Each axis of a two-axis camera gimbal has a direct-drive motor in a can; this is its shaft. Positions run from the can's rear rim towards the output, in mm.

- Two 685 bearings (5 x 11 x 5) sit at -2 to 3 and 14 to 19. Their outer rings slide into seats with lips at -2 and 19, and are bonded where they come to lie. They must not be pinched against each other.
- The magnet ring, bored 8 and 6 long, is centred at 8 and bonded on from the rear.
- The output lever, bored 5.02, lies against the front bearing's inner ring and ends at 25.1. Its M2.5 set screw points at the axis at 22.85. The lever must neither turn nor slide off.
- The camera's end passes at 27.
- A 1.2 mm motor lead runs through the middle.
- Torque 0.05 N m. In a drop, 13 N acts 43 mm ahead of the front bearing's middle.
- 200 a year, used outdoors on dry days.

Everything here is round and concentric, so the shaft is turned from 303 stainless. It machines cleanly to bearing fits and needs no coating that would spoil them.

The journals are 5.003 mm, a light press in the bearings. The front bearing seats on a shoulder at 14. The rear shoulder stops 0.1 mm short of its bearing's place. Both inner rings are pressed home on their shoulders before the can is closed; the pair is then 20.9 mm long in the 21 mm between the lips, so tightening can't pinch it. Between them the magnet ring slides on from the rear over a 7.97 mm seat, until it meets a 10 mm collar at 11.

For the lever there is a flat 3 mm long and 0.4 mm deep. It is closed at both ends, so it traps the set screw's tip. A groove at 25.1 takes a 5 mm circlip, and the shaft ends at 26.6, clear of the camera.

The bore is 2.5 mm, wide enough for the lead. Both its mouths have a 0.3 mm chamfer, since square edges could chafe the lead as the axis turns. In a drop, 13 N x 43 mm gives about 50 MPa at the front bearing.

The part in build123d (millimetres):

```python
"""Gimbal shaft."""

from build123d import *

LEAD_IN = 0.3
END_FLOAT = 0.1  # keeps a shaft's shoulders from pinching its bearings
CAN_L = 20
CAN_ROOM = 14
STATOR_Z = 6
STATOR_STACK = 4
ROTOR_BORE = 8
ROTOR_L = 6
GIMBAL_BEARING = (5, 11, 5)  # 685: bore, outside, width
REAR_BEARING_Z = -2
SHAFT_BORE, SHAFT_FLAT, SHAFT_FLAT_L, SHAFT_SHOULDER_D, SHAFT_COLLAR_D = 2.5, 2.1, 3, 6.8, 10
LINK_GAP = 0.6
LINK_T = 4.5
LINK_FACE = CAN_L + LINK_GAP + LINK_T
CIRCLIP_GROOVE_D = 4.8
CIRCLIP_GROOVE_W = 0.7
CIRCLIP_EDGE = 0.8
SHAFT_END, SHAFT_FLAT_Z = LINK_FACE + CIRCLIP_GROOVE_W + CIRCLIP_EDGE, LINK_FACE - LINK_T / 2


def half_section(points):
    """The outline of a round piece, as (radius, z) corners."""
    with BuildSketch(Plane.XZ) as outline:
        Polygon(*points, align=None)
    return outline.sketch


ROTOR_Z = STATOR_Z + (STATOR_STACK - ROTOR_L) / 2
JOURNAL_R, SHAFT_START, SHAFT_SHOULDER_Z = (GIMBAL_BEARING[0] + 0.003) / 2, REAR_BEARING_Z, REAR_BEARING_Z + GIMBAL_BEARING[2] + END_FLOAT  # journals 5 k5
SHAFT_REAR = [(JOURNAL_R - LEAD_IN, SHAFT_START), (JOURNAL_R, SHAFT_START + LEAD_IN), (JOURNAL_R, SHAFT_SHOULDER_Z), (SHAFT_SHOULDER_D / 2, SHAFT_SHOULDER_Z), (SHAFT_SHOULDER_D / 2, SHAFT_SHOULDER_Z + 0.6), (ROTOR_BORE / 2 - 0.015, SHAFT_SHOULDER_Z + 1.2), (ROTOR_BORE / 2 - 0.015, ROTOR_Z + ROTOR_L), (SHAFT_COLLAR_D / 2, ROTOR_Z + ROTOR_L)]
SHAFT_FRONT = [(JOURNAL_R - LEAD_IN, SHAFT_END), (JOURNAL_R, SHAFT_END - LEAD_IN), (JOURNAL_R, CAN_ROOM), (SHAFT_SHOULDER_D / 2, CAN_ROOM), (SHAFT_SHOULDER_D / 2, CAN_ROOM - 1.5), (SHAFT_COLLAR_D / 2, CAN_ROOM - 1.5)]

with BuildPart() as shaft:
    revolve(half_section([(SHAFT_BORE / 2, SHAFT_START + LEAD_IN), (SHAFT_BORE / 2 + LEAD_IN, SHAFT_START), *SHAFT_REAR, *SHAFT_FRONT[::-1], (SHAFT_BORE / 2 + LEAD_IN, SHAFT_END), (SHAFT_BORE / 2, SHAFT_END - LEAD_IN)]), Axis.Z)  # the bore's mouths are chamfered to spare the motor lead
    with BuildSketch(Plane.XY.offset(LINK_FACE)):
        Circle(SHAFT_COLLAR_D / 2)
        Circle(CIRCLIP_GROOVE_D / 2, mode=Mode.SUBTRACT)
    extrude(amount=CIRCLIP_GROOVE_W, mode=Mode.SUBTRACT)
    with Locations((SHAFT_FLAT, 0, SHAFT_FLAT_Z)):
        Box(2, 6, SHAFT_FLAT_L, align=(Align.MIN, Align.CENTER, Align.CENTER), mode=Mode.SUBTRACT)  # ends short of the groove, and so traps the set screw's tip

result = shaft.part
```
